Carries a gripper's gearmotor on the rear end of a hollow spindle that rolls with it. One a year. Distances run forward from the motor's face.

- Motor: 36 mm across, 20 mm pilot 2 mm high, four M3 threads 9 mm deep on a 28 mm circle.
- Spindle: 20 mm outside, starting at 3 mm. It has two opposite 4.1 mm cross holes at 8.5 mm, in a wall 1.7 mm thick.
- A bearing's inner ring, 30 mm bore and about 34 mm outside, has its rear face at 14 mm and must be kept from sliding back.
- From 12 to 14 mm the part turns inside a fixed 38.5 mm opening.
- A 2 mm lead comes along the motor and must enter beside the spindle, 12.5 mm off the axis and at 90° to the cross holes.
- Load: 1,400 N pushing the motor off the spindle, and 2 N m of torque.

Clamping on the spindle would rely on friction against 1,400 N, so I lock the adapter by shape. It is a turned 6061 ring, 14 mm long, with a 20 mm bore that fits both the motor's pilot and the spindle.

Two M6 dog-point screws go through its 8 mm wall, and their 4 mm points enter the spindle's holes. The thrust shears them at 1,400 / (2 x 12.6) = 56 MPa and presses on the 1.5 mm of wall behind the points' chamfers with about 120 MPa.

The outside is 36 mm, like the motor, and clears the fixed opening by 1.25 mm. The front face backs the bearing's inner ring. The motor's screws therefore have to vanish: they are sunk 9 mm from the front, on 5 mm of metal, and lie at 45° to the dog screws. A notch 3.5 mm wide and 6 mm deep in the front edge lets the lead in.

The part in FreeCAD (millimetres):

```python
"""Grip motor adapter. z points forward, and the motor's face lies at z = -32."""

from math import cos, radians, sin
import FreeCAD as App
import Part
from FreeCAD import Vector

CLEAR = {3: 3.4, 4: 4.5, 5: 5.5, 6: 6.6}
COUNTERBORE = {3: 6.0, 4: 7.5}
GRIP_MOTOR = (36, 35, 50, 20, 28, 3, 8, 20)
ROLL_BEARING_AT = (-18, 15)
GRIP_MOTOR_FACE = -32
ADAPTER_SET_SCREW = -23.5
ADAPTER_NOTCH = (3.5, 6)
DOG_SCREW = (6, 8)
UP, DOWN = Vector(0, 0, 1), Vector(0, 0, -1)
MINUS_Y = Vector(0, -1, 0)
BOTH = (1, -1)


def polar(r, angle):
    return r * cos(radians(angle)), r * sin(radians(angle))


def circle_of(d, count=4, start=45, z=0, about=(0, 0)):
    """Points evenly spaced on a circle."""
    return [(about[0] + x, about[1] + y, z) for x, y in (polar(d / 2, start + 360 * k / count) for k in range(count))]


def holes(part, d, spots, depth, way=DOWN):
    return part.cut([Part.makeCylinder(d / 2, depth, Vector(*spot), way) for spot in spots])


length = ROLL_BEARING_AT[0] - GRIP_MOTOR_FACE
base = Vector(0, 0, GRIP_MOTOR_FACE)
adapter = Part.makeCylinder(GRIP_MOTOR[0] / 2, length, base).cut(Part.makeCylinder(GRIP_MOTOR[3] / 2, length, base))
adapter = adapter.makeChamfer(0.3, [e for e in adapter.Edges if isinstance(e.Curve, Part.Circle)])

adapter = holes(adapter, CLEAR[3], circle_of(GRIP_MOTOR[4], z=GRIP_MOTOR_FACE), 14, UP)
adapter = holes(adapter, COUNTERBORE[3], circle_of(GRIP_MOTOR[4], z=ROLL_BEARING_AT[0]), 9)
for s in BOTH:
    adapter = holes(adapter, DOG_SCREW[0], [(0, s * GRIP_MOTOR[0] / 2, ADAPTER_SET_SCREW)], 10, MINUS_Y * s)

width, depth = ADAPTER_NOTCH
notch = Part.makeBox(GRIP_MOTOR[0], width, depth, Vector(0, -width / 2, ROLL_BEARING_AT[0] - depth))  # lets the 2 mm lead in
adapter = adapter.cut(notch)

result = adapter
Part.show(result)
```
